Design the wall-side half of the housing round an awning's gear motor. Measure from the roller's axis at the bracket's face: x outboard, y up, z to the front. The bracket's plate shuts the housing's mouth, with a 49 mm radius above the axis and on down to 96 mm below it. A gutter on the plate, 4 mm deep and 45.3 mm in outer radius, runs inside the mouth's upper half. The bracket's M4 lugs present their rear faces at z = -32, leaning forward from there by 0.7 degrees outboard, with holes at (12, 0), (12, -53) and (42, -53). The front half meets yours at z = 0 and has screw bosses at (30, -76) and (100, 35), ending at z = 6 and 18. A 36 x 92 mm circuit board is screwed down at z = -28, at (101, 17), (129, 17) and (115, -67). The motor's body has a 33 mm radius to x = 92; a 34 mm armature hangs below it at x = 76, and its tail ends 117 mm below the axis. Stay within 170 mm outboard, 55 mm up and back, and 135 mm down. Rain must not get in from above, and no screws should show from the front. It hangs in the sun; 4,000 a year.

ASA keeps its surface in the sun, and a moulded shell can carry the board as well. The skin is 2.5 mm thick, and the mould opens front to back with 0.7 degrees of draft on the mouth and bosses.

The screws that hold the housing enter from the wall side, where nobody sees them. Three wells, 9.6 mm across, sink the M4 heads onto the bracket's lugs. Two narrower wells reach forward past the seam to the front half's bosses. Three 6 mm towers hold the board.

Rain runs over the top of the seam, so a lip stands up there, 1 mm thick and 2.5 mm high, set inside the skin for the front half to lap over. It follows the seam from the top and down the outer end to 62 mm below the axis. The shell is 49 mm deep behind the seam, and ends about 154 mm outboard in a domed end.

CAD program (CadQuery, mm):

```python
"""Rear motor cover."""

import math
import cadquery as cq

BRACKET_R = 49
EAR_DRAFT = 0.7
LUG_Z = -32
LUGS = [(12, 0), (12, -53), (42, -53)]
SHELL, DOME, MOUTH = 2.5, 25, 0.25
LIP_T = 1
LIP_H = 2.5
LIP_END = -62
COVER_ROWS = [  # along the roller, nose radius, length below the roller, chin, belly
    (0, 49, 96, 38, 22), (17, 49, 97, 38, 23), (34, 49, 101, 40, 27), (50, 49, 110, 44, 35), (66, 49, 119, 47, 41),
    (82, 49, 123, 47, 42), (98, 49, 123, 47, 42), (114, 49, 121, 47, 41), (130, 48, 116, 46, 39)]
COVER_SCREWS = [(30, -76, 6), (100, 35, 18)]
BOARD_AT = (115, -25, -28)
BOARD_HOLES = [(14, 42), (-14, 42), (0, -42)]


def tan(degrees):
    return math.tan(math.radians(degrees))


def cos(degrees):
    return math.cos(math.radians(degrees))


def cover_section(x, r, low, chin, belly, side, seam=0):
    front = [(0.707 * r, 0.707 * r), (0, r), (-0.3 * low, chin), (-0.58 * low, belly), (-0.87 * low, 0.64 * belly)]
    rear = [(0.707 * r, -0.707 * r), (0, -r), (-0.3 * low, -0.97 * r), (-0.6 * low, -0.84 * r), (-0.87 * low, -0.52 * r)]
    lean = side * tan(0.7) * (1 - x / 40)  # draft on the mouth and on the end
    points = [cq.Vector(x + lean * z, y, z) for y, z in [(r, seam), *(front if side > 0 else rear), (-low, seam)]]
    skin = cq.Edge.makeSpline(points, tangents=[cq.Vector(lean * z, -0.06, z) for z in (side, -side)], scale=False)
    return cq.Wire.assembleEdges([skin, cq.Edge.makeLine(points[-1], points[0])])


def cover_body(side, wall=0):
    """The front (side 1) or rear (-1) half of a head, a little past the seam; with wall, the room inside it."""
    given, rows, seam = COVER_ROWS, [], -side * (2 if wall else 1)
    for k, (x, *sizes) in enumerate(given):
        before, after = given[max(k - 1, 0)], given[min(k + 1, len(given) - 1)]
        slopes = [(b - a) / (after[0] - before[0]) for a, b in zip(before[1:], after[1:])]
        rows.append((x or (-1 if wall else MOUTH), *(v - wall * math.hypot(1, slope) for v, slope in zip(sizes, slopes))))
    x, *sizes = rows[-1]
    rows += [(x + (DOME - wall) * cos(90 - a), *(v - k * (DOME - wall) * (1 - cos(a)) for v, k in zip(sizes, (1, 1.2, 1, 1)))) for a in (28, 54, 78)]
    return cq.Workplane(obj=cq.Solid.makeLoft([cover_section(*row, side, seam) for row in rows]))


def lap(walls, height, end):
    """A band on the covers' seam, between two depths under the skin, from the top down to end."""
    plates = []
    for wall in walls:
        face = cover_body(1, wall).faces("<Z").val()
        plate = cq.Solid.extrudeLinear(face.outerWire(), [], cq.Vector(0, 0, height))
        plates.append(cq.Workplane(obj=plate).translate((0, 0, -face.Center().z)))
    outside, inside = plates
    reach = cq.Workplane("XY", origin=(MOUTH, end, 0)).box(4 * BRACKET_R, 4 * BRACKET_R, height, centered=False)
    return outside.cut(inside).intersect(reach)


def tower(x, y, z, d, height=80):
    """A drafted boss of diameter d whose end lies at z, widening to the rear into the cover."""
    return cq.Solid.makeCone(d / 2, d / 2 + height * tan(0.7), height, cq.Vector(x, y, z), cq.Vector(0, 0, -1))


LUG_SEATS = [(x, y, LUG_Z + (x - 6.5) * tan(EAR_DRAFT)) for x, y in LUGS]
BOARD_SCREWS = [(BOARD_AT[0] + x, BOARD_AT[1] + y, BOARD_AT[2]) for x, y in BOARD_HOLES]

# The screws' wells: x, y, the height of the seat, and the diameters of well and hole.
wells = [(x, y, z, 7.4, 3.9) for x, y, z in COVER_SCREWS] + [(*seat, 9.6, 4.5) for seat in LUG_SEATS]

room = cover_body(-1, SHELL)
for x, y, z, d, _ in wells:
    room = room.cut(tower(x, y, z, d + 3.6))
for x, y, z in BOARD_SCREWS:
    room = room.cut(tower(x, y, z, 6))
    room = room.union(cq.Solid.makeCone(1.2, 1.1, 10.5, cq.Vector(x, y, z), cq.Vector(0, 0, -1)))

above = cq.Workplane("XY").box(600, 600, 200, centered=(True, True, False))
shell = cover_body(-1).cut(above)
for x, y, z, d, _ in wells:
    if z > 0:
        shell = shell.union(tower(x, y, z, d + 3.6, z + 1))
shell = shell.cut(room)
shell = shell.union(lap((SHELL - LIP_T, SHELL), LIP_H, LIP_END))
for x, y, z, d, hole in wells:
    shell = shell.cut(tower(x, y, z - SHELL, d))
    shell = shell.cut(cq.Workplane("XY", origin=(x, y, z)).circle(hole / 2).extrude(-SHELL))

result = shell
```
